A bale clamp hangs from a forklift's upper carriage bar on this fixed part, along which the clamp shifts 80 mm each way. From the bar's top front edge, the bar's lip is 16 mm thick at the top and 13 mm high, its back face slopes out at 20 degrees, and a notch 16 mm wide is cut at the truck's middle. Two hooks with plastic pads 145 mm long, 285 mm each side of the middle, wrap the part's top and flanks and bring 10 kN of weight and about 15 kN of forward pull; a lug welded on top at the middle brings 11.3 kN sideways, and 200 are needed a year.

The pads set the length. At full shift their outer ends stand 285 + 72.5 + 80 = 437.5 mm from the middle, so a bar of 880 mm keeps them fully carried.

The section is milled from 50 x 40 mm S355 bar, which also takes the lug's weld. It has 16 mm over the lip, a 15 mm leg in front and a rib behind, 19 mm thick at its root, whose inner face follows the 20 degree slope. The forward pull presses mostly on the back of the crown, and the lip resists it through the rib just below, so little of it bends the crown.

The sideways force needs a positive stop. A hole at the middle, 8 mm behind the carriage's front, takes a pressed-in 14 mm dowel that drops into the notch. Its shear is 11,300 / 154 mm² = 73 MPa. The hole is 0.03 mm under the dowel's size.

The model, in CadQuery:

```python
"""Support."""

from math import radians, tan
import cadquery as cq

LIP_T = 16
LIP_H = 13
LIP_ANGLE = 20
LIP_SLOPE = LIP_H * tan(radians(LIP_ANGLE))
SUPPORT_L, SUPPORT_W, SUPPORT_H, SUPPORT_LEG, SUPPORT_CROWN = 880, 50, 40, 15, 16
TOOTH_D = 14
PRESS = 0.03


back, foot = SUPPORT_W - SUPPORT_LEG, SUPPORT_CROWN - SUPPORT_H
support = (
    cq.Workplane("YZ")
    .polyline([
        (-SUPPORT_LEG, foot),
        (0, foot),
        (0, 0),
        (LIP_T, 0),
        (LIP_T + LIP_SLOPE, -LIP_H),
        (back, -LIP_H),
        (back, SUPPORT_CROWN),
        (-SUPPORT_LEG, SUPPORT_CROWN),
    ])
    .close()
    .extrude(SUPPORT_L / 2, both=True)
    .faces(">Z")
    .workplane(origin=(0, LIP_T / 2, SUPPORT_CROWN))
    .hole(TOOTH_D - PRESS)
)

result = support
```
